Close the opening at the back of a display base, round the switches and the jack of a circuit board. Measure x from the middle, positive to the left as seen from behind, z up from the underside, and depth forward from the rear face.

- The opening is 84.4 mm wide, from z = 2 (a removable bottom sheet) to z = 12.5.
- The 80 mm wide board ends at depth 2, its top at z = 6.6. Its side ears end at depth 13, with a 1 mm radius in the corner where each meets the board's side. Beside the opening a recess, open downward to the sheet and 4.6 mm high, runs on from the ears to depth 9 and out to x = ±58.
- Parts that look out, as x, width and height above the board: stop switch 29, 13.8, 5.5; selector −31, 8.6, 4.7; jack 0, 5.8, 5.
- Lamps at x = 16 and −12, just above the board.
- Pulling a plug must not pull it out. 50 a year.

The recess beside the opening does the fastening. A tab on each side, 3.6 mm deep and 6 mm long, lies between the board's ear and the base, so the panel can move neither in nor out. The bottom sheet holds it up.

That makes a thin U with tabs, which prints in PA12 powder without supports or a mould, at 50 a year. Walls of 1.8 mm clear the board by 0.2 mm, except at the radii where its ears begin: there the walls' inner front edges clear it by only 0.06 mm, which a printed part can use up. These two upright edges need a 0.5 mm chamfer before the panel is made, which gives 0.2 mm there too. The panel is 84 mm wide and 10.3 mm high, 0.2 mm clear at the sides and the top.

The stop switch reaches z = 12.1 and the panel ends at 12.3, so no bridge fits there, and at best 0.8 mm elsewhere. All three openings are therefore slots, open at the top, with 0.2 mm a side round each part. The lamps show through 3 mm holes. The top edges have a 0.3 mm lead-in for sliding up into the bay.

The part in build123d (millimetres):

```python
"""Rear panel. Shuts the bay. Its two tabs are caught between the board's ears and the plinth, and the cover holds it up.
Y counts toward the rear from the plinth's middle, so the rear face lies at y = 75 and a depth is 75 - y."""

from build123d import *

LOW = (Align.CENTER, Align.CENTER, Align.MIN)
LEAD_IN = 0.3
POCKET_PLAY = 0.2  # a side, in printed pockets
RUN_GAP = 0.5  # between printed faces that pass each other
PLINTH_W = 150
COVER_T = 2
BAY_H = 12.5
BOARD_W = 80
BOARD_T = 1.6
BOARD_AT = (0, 51, 5)
BOARD_EARS = (112, 22)
JACK_X = 0
PANEL_PARTS = {"SW1": (29, 13.8, 5.5), "SW2": (-31, 8.6, 4.7), "J6": (JACK_X, 5.8, 5)}  # x, width, height; the stop switch's knob stands 5.5 out of the panel
LAMPS, LAMP_HOLE = {"D1": 16, "D3": -12}, 3  # run and charge
PANEL_T, PANEL_TAB = 1.8, (6, 4)
BAY_X = BOARD_W / 2 + PANEL_T + 2 * POCKET_PLAY
EAR_Y = BOARD_AT[1] + BOARD_EARS[1] / 2


def block(xs, ys, zs, mode=Mode.SUBTRACT, on=Plane.XY):
    """A pocket, or a pad, between two x, two y and two z."""
    with Locations(on.location * Pos(min(xs), min(ys), min(zs))):
        Box(*(abs(b - a) for a, b in (xs, ys, zs)), align=Align.MIN, mode=mode)


def bore(on, d, z0, z1, mode=Mode.SUBTRACT):
    """A round hole, or a boss, along a plane's normal."""
    with Locations(on.offset(min(z0, z1))):
        Cylinder(d / 2, abs(z1 - z0), align=LOW, mode=mode)


half, front, face, top = BAY_X - POCKET_PLAY, EAR_Y + RUN_GAP, PLINTH_W / 2, BOARD_AT[2] + BOARD_T
with BuildPart() as panel:
    block((-half, half), (front, face), (COVER_T, BAY_H - POCKET_PLAY), Mode.ADD)
    block((-half - PANEL_TAB[0], half + PANEL_TAB[0]), (EAR_Y + POCKET_PLAY, EAR_Y + PANEL_TAB[1] - POCKET_PLAY), (COVER_T, top - POCKET_PLAY), Mode.ADD)
    block((PANEL_T - half, half - PANEL_T), (0, face - PANEL_T), (0, BAY_H))
    block((-half, half), (0, front), (0, BAY_H))
    chamfer(panel.edges().group_by(Axis.Z)[-1], LEAD_IN)
    for x, width, _ in PANEL_PARTS.values():
        block((x - width / 2 - POCKET_PLAY, x + width / 2 + POCKET_PLAY), (front, face), (top - POCKET_PLAY, BAY_H))
    for x in LAMPS.values():
        bore(Plane((x, face, top + LAMP_HOLE / 4), z_dir=(0, -1, 0)), LAMP_HOLE, 0, PANEL_T)

result = panel.part
```
